Belt-tensioning pulleys turn on two 6204 ball bearings each, on a fixed 20 mm axle. Something must hold the two inner rings apart, so that the end bolt can clamp them without loading the balls.
- The seats in the pulley put the bearings' inner faces 54 mm apart.
- The inner ring's face reaches from the 20 mm bore to 28.6 mm diameter. The seal begins beyond that.
- The pulley's bore between the bearings is 40 mm and turns round the part.
- Clamping force: about 25 kN from an M10 bolt.
- The space is closed by sealed bearings.
- 600 a year.

The part only has to carry compression between two parallel faces, so it is a plain sleeve of S235, turned from tube. Both ends are faced to 54 mm, because any error in length would go straight into the balls as side load.

The bore of 20.2 slips over the axle. The outside is 27, which stays 0.8 inside the edge of the ring's face all round and so cannot rub on the seal. It also leaves 6.5 mm to the turning pulley.

With edges chamfered by 0.5, the end faces have 178 mm² left. The bolt's 25 kN presses them with 140 MPa, which mild steel bears without setting. Behind sealed bearings a film of oil is protection enough.

CAD program (build123d, mm):

```python
"""Jockey spacer."""

import math
from build123d import *

BEARINGS = {"6204": (20, 47, 14), "NJ205": (25, 52, 15), "6206": (30, 62, 16), "6207": (35, 72, 17), "30209": (45, 85, 20.75)}
JOCKEY_HUB = 82


def facing_up(edges):
    face = Face(Wire(edges))
    return face if face.normal_at().Z > 0 else -face


def outline(*corners):
    """A face through corners (x, y), or (x, y, radius) where they are rounded."""
    spots, runs = [Vector(c[0], c[1]) for c in corners], []
    for k, corner in enumerate(corners):
        here = spots[k]
        back, on = (spots[k - 1] - here).normalized(), (spots[(k + 1) % len(spots)] - here).normalized()
        if len(corner) > 2 and corner[2]:
            half = math.radians(back.get_angle(on)) / 2
            reach, rise = corner[2] / math.tan(half), corner[2] / math.sin(half) - corner[2]
            runs.append([here + back * reach, here + (back + on).normalized() * rise, here + on * reach])
        else:
            runs.append([here])
    edges = []
    for run, following in zip(runs, runs[1:] + runs[:1]):
        edges += [Edge.make_three_point_arc(*run)] if len(run) > 1 else []
        edges += [Edge.make_line(run[-1], following[0])] if (run[-1] - following[0]).length > 1e-6 else []
    return facing_up(edges)


def turned(*corners):
    """The half section of a piece about Z through corners (diameter, z), or (diameter, z, chamfer)."""
    spots, points = [Vector(c[0] / 2, c[1]) for c in corners], []
    for k, corner in enumerate(corners):
        ends = (spots[k - 1], spots[(k + 1) % len(spots)]) if len(corner) > 2 else ()
        points += [spots[k] + (end - spots[k]).normalized() * corner[2] for end in ends] or [spots[k]]
    return Plane.XZ * outline(*[(p.X, p.Y) for p in points])


bore = 20.2
d = 27
length = JOCKEY_HUB - 2 * BEARINGS["6204"][2]
edge = 0.5

with BuildPart() as ring:
    corners = [(bore, 0), (d, 0), (d, length), (bore, length)]
    revolve(turned(*[(*corner, edge) if edge else corner for corner in corners]), Axis.Z)

result = ring.part
```
